Design the wearing strip that touches the sheet when a 3.2 m brake folds it. The sheet is coated steel, 0.7 mm thick, and its coating must not be scratched. Flanges start at 12.

The strip sits on an aluminium leaf. From the hinge axis, square to the hanging leaf, the seat runs through these points, in front and up: 26 and 2.6; 21.4 and 0.4; 15.6 and −1.5; 11.6 and −6.2. Under it is a round groove of 3.4, centred 22.2 in front and 3.2 down, with a 2.2 mouth. A 2 pin crosses the groove near each end; the pins are 3234 apart.

Measured level and upright, the clamp's nose tip is 5.5 in front of the axis, and its underside is 4.8 above it with the clamp locked and empty. The nose has R2 and rises backward at 22°. The leaf swings 120° from its rest, 5° off vertical with its foot to the rear, and the strip must clear the nose throughout.

It presses with 13 kN over 3.2 m, or 4.1 N/mm. Temperatures run from frost to 45 °C. Crews replace it themselves. Quantity: 400 a year.

Rigid PVC is softer than the steel and spares its coating. The section is the same from end to end, so it is extruded and cut to length.

A bead of 3.1 on a 1.9 neck slides into the leaf's groove with 0.3 play. The strip therefore needs no screws in its working face, and pulls out endwise once a pin is removed.

The working face has a crown rounded R6. As the leaf starts to lift, the crown is about 10 mm in front of the nose tip, so it still catches a 12 flange from below. Behind the crown the face falls away, which lets the strip pass over the nose at the end of the swing.

PVC grows more than the aluminium leaf: 3227 × 47 × 10⁻⁶ × 30 = 4.6 for 30° of warming. The strip is 3227 long and so has 5 of room between the pins.

The model, in CadQuery:

```python
"""Leaf insert."""

import math

import cadquery as cq

overall_length = 3250
cap_t = 3
bed_length = overall_length - 2 * cap_t
liner_growth = 5  # the strip's room between the pins, for 30 degrees of warming
leaf_end_play = 1  # at each bed cap
leaf_length = bed_length - 2 * leaf_end_play
leaf_front = -26
insert_seat = [(leaf_front, 2.6), (-21.4, 0.4), (-15.6, -1.5), (-11.6, -6.2)]
insert_face = [(-10.6, -5.3, 0.4), (-15.5, 1, 6), (leaf_front, 4.7, 0.8)]  # its crown lifts flanges down to 10 from below
insert_bead, insert_bead_d, insert_root, insert_neck, insert_play = (-22.2, -3.2), 3.4, (-20.2, 0.4), 2.2, 0.3
insert_pin_d = 2
insert_pin_x = leaf_length / 2 - 4
insert_length = 2 * insert_pin_x - insert_pin_d - liner_growth

body = (
    cq.Workplane("YZ", origin=(-insert_length / 2, 0, 0))
    .polyline(insert_seat + [(y, z) for y, z, _ in insert_face])
    .close()
    .extrude(insert_length)
)
for y, z, radius in insert_face:
    body = body.edges(cq.selectors.NearestToPointSelector((0, y, z))).fillet(radius)

# A neck of even width from the bead to its root
run = (insert_root[0] - insert_bead[0], insert_root[1] - insert_bead[1])
bead_plane = cq.Plane(origin=(-insert_length / 2, *insert_bead), xDir=(0, *run), normal=(1, 0, 0))
bead = cq.Workplane(bead_plane).circle((insert_bead_d - insert_play) / 2).extrude(insert_length)
neck = (
    cq.Workplane(bead_plane)
    .rect(math.hypot(*run), insert_neck - insert_play, centered=(False, True))
    .extrude(insert_length)
)

result = body.union(neck).union(bead)
```
